- Recess in the side of a lift-off lid. It holds the catch that the base's latch hooks onto, and keeps it clear of knocks.
- Datum: middle of the lid's side, at the joint with the base, on the wood's outer face.
- The wall is 8 mm plywood with a cut-out 75 mm wide and 25.5 mm up from the joint.
- An aluminium rim covers the wood up to 22 mm from the joint, and its face stands 1.5 mm out from the wood. It is interrupted for 39 mm either side of the middle.
- Rivets of 4.8 mm pass at (±45, 12.5), (0, 36.5) and (±29, 36.5).
- The catch, 60 x 11 mm, stands 12 mm below the wood's face, centred 7 mm from the joint. Two 3 mm rivets hold it at ±24.5.
- The latch's hook enters from the joint side and reaches 20.3 mm past it.
- Pull towards the base: up to 210 N.
- Two per case, 6,000 a year. No painting.

The dish needs a closed floor and three walls, open towards the joint. I draw it from 1.2 mm DC01, pierce it and chrome it.

Where it enters the wood, the pocket is about 73 mm wide outside and reaches about 24.7 mm from the joint, so it passes the cut-out. Its walls slope 12 degrees and its corners have a 10 mm radius, so that the sheet draws without tearing and leaves the punch. The slope costs room, but at the hook's depth more than 1 mm still stays free, and the floor keeps enough flat for the 60 mm catch.

A flange of 104 x 43 mm surrounds the pocket. Near the joint it lies on the rim; from 27.8 mm it steps down 1.5 mm onto the wood, so both rows of rivets clamp on a solid seat. The five 5.0 mm holes share the pull, 42 N each. The open edge stops 0.5 mm short of the joint, so the dish can't hold the lid up.

The part in OpenSCAD (millimetres):

```openscad
/*
Keeper dish.

The origin is the middle of the lid's side, at the joint, on the wood's outer face.
y points to the base, so the dish lies at minus y; z points out of the wood.
*/

$fn = 96;

WALL = 1.5;
SHEET = 1.2;
MITRE_GAP = 0.5;
RIVET_HOLE = 5;
RIM_RIVET = 12.5;
SMALL_HOLE = 3.2;
JOGGLE = 27;
DRAW_R = 2.4;
DISH_W = 104;
DISH_R = 10;
DISH_FLOOR = 12;
DISH_DRAFT = 12;
DISH_RIVET = 45;
FLANGE = 7;
DISH_JOGGLE = 2.8;
POCKET_W = 74;
KEEPER_POCKET = 25;
KEEPER_RIVET = 29;
DISH_ROW = 11.5;
CATCH_Y = -7;
CATCH_RIVET = 24.5;
HANDLE_FLANGE = [178, 114];

ARC_STEPS = 16;
eps = 0.01;

function both_sides(points) = [for (p = points, side = [-1, 1]) [side * p.x, p.y]];

function dish_rivets(pocket, spread) = concat(
    both_sides([[DISH_RIVET, -RIM_RIVET]]),
    [for (x = [-spread, 0, spread]) [x, -pocket - DISH_ROW]]
);

KEEPER_RIVETS = dish_rivets(KEEPER_POCKET, KEEPER_RIVET);

function arc(centre, r, from, to) = [
    for (i = [0 : ARC_STEPS])
        let (a = from + (to - from) * i / ARC_STEPS)
        centre + r * [cos(a), sin(a)]
];

// The wall's profile from floor to rim, measured from the axis of a pocket corner.
function wall_profile(skin) =
    let (
        face = WALL + skin,
        deep = WALL + DISH_FLOOR + SHEET,
        inset = skin * (1 / cos(DISH_DRAFT) - tan(DISH_DRAFT)),
        rim_x = DISH_R - inset,
        floor_x = rim_x - deep * tan(DISH_DRAFT),
        floor_r = DRAW_R + SHEET - skin,
        rim_r = DRAW_R + skin,
        tangent = tan((90 - DISH_DRAFT) / 2)
    )
    concat(
        arc([floor_x - floor_r * tangent, face - deep + floor_r], floor_r, -90, -DISH_DRAFT),
        arc([rim_x + rim_r * tangent, face - rim_r], rim_r, 180 - DISH_DRAFT, 90),
        [[rim_x + rim_r * tangent, face + eps]]
    );

// The profile on both sides of a pocket whose corner axes lie at +-half.
function across(profile, half) = concat(
    [for (p = profile) [half + p.x, p.y]],
    [for (i = [len(profile) - 1 : -1 : 0]) [-half - profile[i].x, profile[i].y]]
);

// Pins along z that cut the holes through the piece.
module drill(diameter, centres) {
    for (c = centres)
        translate(c)
            cylinder(d = diameter, h = 4 * DISH_FLOOR, center = true);
}

module cavity(skin, pocket) {
    profile = wall_profile(skin);
    core = [POCKET_W / 2 - DISH_R, pocket - DISH_R];

    rotate([90, 0, 0])
        linear_extrude(2 * core.y, center = true)
            polygon(across(profile, core.x));
    rotate([90, 0, 90])
        linear_extrude(2 * core.x, center = true)
            polygon(across(profile, core.y));
    for (x = [-core.x, core.x], y = [-core.y, core.y])
        translate([x, y, 0])
            rotate_extrude()
                polygon(concat(
                    [[0, profile[0].y]],
                    profile,
                    [[0, profile[len(profile) - 1].y]]
                ));
}

module half_dish_form(skin, pocket) {
    face = WALL + skin;
    y = -pocket - DISH_JOGGLE - skin * tan(JOGGLE / 2);
    run = WALL / tan(JOGGLE);

    difference() {
        rotate([90, 0, 90])
            linear_extrude(2 * HANDLE_FLANGE.x, center = true)
                polygon([
                    [HANDLE_FLANGE.y, face],
                    [y, face],
                    [y - run, skin],
                    [-HANDLE_FLANGE.y, skin],
                    [-HANDLE_FLANGE.y, face - 2 * DISH_FLOOR],
                    [HANDLE_FLANGE.y, face - 2 * DISH_FLOOR]
                ]);
        cavity(skin, pocket);
    }
}

module blank(depth) {
    linear_extrude(4 * DISH_FLOOR, center = true)
        hull() {
            for (side = [-1, 1])
                translate([side * (DISH_W / 2 - DISH_R), -depth + DISH_R])
                    circle(DISH_R);
            translate([-DISH_W / 2, -depth + DISH_R])
                square([DISH_W, depth - DISH_R - MITRE_GAP]);
        }
}

pocket = KEEPER_POCKET;
rivets = KEEPER_RIVETS;
floor_holes = both_sides([[CATCH_RIVET, CATCH_Y]]);
depth = pocket + DISH_ROW + FLANGE;

module dish() {
    difference() {
        intersection() {
            blank(depth);
            half_dish_form(SHEET, pocket);
        }
        half_dish_form(0, pocket);
        drill(RIVET_HOLE, rivets);
        drill(SMALL_HOLE, floor_holes);
    }
}

dish();
```
